- This is the fixed front half of a sleeve round a lifting column; a moving cover slides down over it, and no gap may open.
- Datum: the column's axis, and the base plate's top, 12 mm above the floor.
- Column: 90 mm square.
- Moving cover: inside faces at ±74.5 mm and 84.7 mm ahead of the axis. Its rear wings reach out to ±91 mm and end 50 mm behind the axis; an M3 stud in each, at ±80.2 mm, reaches 54.5 mm behind it. Its lower edge travels from 132 to 382 mm above the floor.
- Two fixing blocks: faces at ±62.8 mm, M4 threads level with the axis, 9 mm above the plate.
- Two side panels join permanently: inner faces at ±82.8 mm, front edges 59.5 mm behind the axis.
- Knocks from shoes; wet mopping.
- 150 a year.

The moving cover settles the height. At the top of its travel its edge is 382 mm above the floor; a 400 mm sleeve on the plate reaches 412 mm, so 30 mm still overlap.

I use 1.2 mm steel sheet, laser cut, bent and later welded to the side panels, then powder coated. Steel this thin welds easily.

The section has seven bends. A broad bow of 108 mm radius forms the front and keeps 7 mm from the cover. The flanks stand at ±64 mm outside, 10.5 mm clear of it. Behind the cover's wings, with 7 mm between and 2.5 mm at the tips of their studs, the sheet steps outward and then turns back. That gives two flanges against which the side panels lap by 15.5 mm, enough for the welds.

Two 4.5 mm holes near the foot take the screws into the blocks.

The model, in CadQuery:

```python
"""Sleeve front. The origin lies 45 mm behind the column's axis and 200 mm above the base plate's top, at half the sleeve's height; y points to the rear, z up."""

import math
import cadquery as cq

Z = cq.Vector(0, 0, 1)
SLEEVE_T, SLEEVE_H = 1.2, 400
SLEEVE_HALF = 64
SLEEVE_WING = 84
SLEEVE_APEX = -140
SLEEVE_CORNER = -102
SLEEVE_STEP = 12
SLEEVE_BULGE = 108
COVER_CORNER = 8
FOOT_BLOCK = (16, 26, 18)
LIFT_Y = -45


def stations(corners, shift=0.0):
    """For each corner (x, y, radius) its point, or the start, middle and end of its arc, shifted to the right of the way."""
    points, out = [cq.Vector(c[0], c[1]) for c in corners], []
    ways = [(q - p).normalized() for p, q in zip(points, points[1:])]
    for p, corner, a, b in zip(points, corners, ways[:1] + ways, ways + ways[-1:]):
        if len(corner) < 3:
            out.append((p + (a + b).cross(Z) * (shift / (1 + a.dot(b))),))
            continue
        turn = math.atan2(a.cross(b).z, a.dot(b))
        r, hand = corner[2], math.copysign(1, turn)
        centre = p - a * (r * math.tan(abs(turn) / 2)) - a.cross(Z) * (r * hand)
        out.append(tuple(centre + way.cross(Z) * (r * hand + shift) for way in (a, (a + b).normalized(), b)))
    return out


def strip(line, t):
    """The section of a bent sheet from its middle line."""
    stops = stations(line, t / 2) + [stop[::-1] for stop in stations(line, -t / 2)[::-1]]
    section = cq.Workplane("XY").moveTo(stops[0][0].x, stops[0][0].y)
    for stop in stops[1:]:
        section = section.lineTo(stop[0].x, stop[0].y)
        if len(stop) == 3:
            section = section.threePointArc(stop[1], stop[2])
    return section.close()


CLEARANCE = {2: 2.4, 3: 3.4, 4: 4.5, 5: 5.5, 6: 6.6, 8: 9}


def middle_line(half):
    """A symmetric sheet's middle line, from the left edge round the front to the right one."""
    return [(-c[0], *c[1:]) for c in half[::-1] if c[0]] + half


SLEEVE_FRONT_LINE = middle_line([(0, SLEEVE_APEX, SLEEVE_BULGE), (SLEEVE_HALF - SLEEVE_T / 2, SLEEVE_CORNER, COVER_CORNER + SLEEVE_T / 2),
                                 (SLEEVE_HALF - SLEEVE_T / 2, SLEEVE_STEP + SLEEVE_T / 2, 1.5 * SLEEVE_T),
                                 (SLEEVE_WING - 1.5 * SLEEVE_T, SLEEVE_STEP + SLEEVE_T / 2, 1.5 * SLEEVE_T), (SLEEVE_WING - 1.5 * SLEEVE_T, SLEEVE_STEP + 18)])

sheet = strip(SLEEVE_FRONT_LINE, SLEEVE_T).extrude(SLEEVE_H / 2, both=True)

# one screw hole in each side, into the foot blocks
screw_holes = (
    cq.Workplane("YZ")
    .center(LIFT_Y, FOOT_BLOCK[2] / 2 - SLEEVE_H / 2)
    .circle(CLEARANCE[4] / 2)
    .extrude(SLEEVE_WING, both=True)
)

result = sheet.cut(screw_holes)
```
